Hinge pins in a log grapple have heads that sit on the outside of flat 16 mm plates, where logs and stones scrape past. Each head needs something round it that does two jobs: protect it, and stop the pin turning in its hole.

Pin head: 38 mm round with two flats 32 mm apart, 10 mm high, its underside on the plate. It must drop in by hand, even with paint on, and come out again for service.

Turning effort: friction in the pin's bushes can reach about 200 N m when a jaw jams.

Seven go into each grapple, so 1,400 a year.

A ring as high as the head does both jobs: the head lies flush, and nothing can catch it. So I take 10 mm plate, in S355 because it is welded on. The window is the head's own shape with 0.6 mm added all round, 39.2 mm across the round and 33.2 mm across the flats. That leaves room for paint, and the pin can turn only about 3.5 degrees before its flats meet the ring.

Outside it is a plain 50 mm round, 5.4 mm wide at its narrowest and 8.4 mm behind the flats, where the force comes. A fillet with a 3 mm throat round only half the rim is enough. Its centroid lies 15.9 mm off the pin's axis and its ends 29.6 mm from that centroid, so the 200 N m gives at most 200,000 x 29.6 / (3 x 78.5 x (25² - 15.9²)) = 68 MPa, which a weld on S355 carries easily.

A laser cuts window and rim in one go. Turning would make the round, but not the flats.

The model, in CadQuery:

```python
"""Pivot ring. Shields a pin's head, which lies flush in it, and keeps it from turning."""

import cadquery as cq

THIN = 10
PIN_HEAD_D = 38
PIN_FLATS = 32
RING_D, RING_PLAY = 50, 0.6


def pin_head(play=0.0):
    flats = cq.Workplane("XY").box(RING_D, PIN_FLATS + 2 * play, THIN)
    return (
        cq.Workplane("XY")
        .circle(PIN_HEAD_D / 2 + play)
        .extrude(THIN / 2, both=True)
        .intersect(flats)
    )


ring = (
    cq.Workplane("XY")
    .circle(RING_D / 2)
    .extrude(THIN / 2, both=True)
    .cut(pin_head(RING_PLAY))
)

result = ring
```
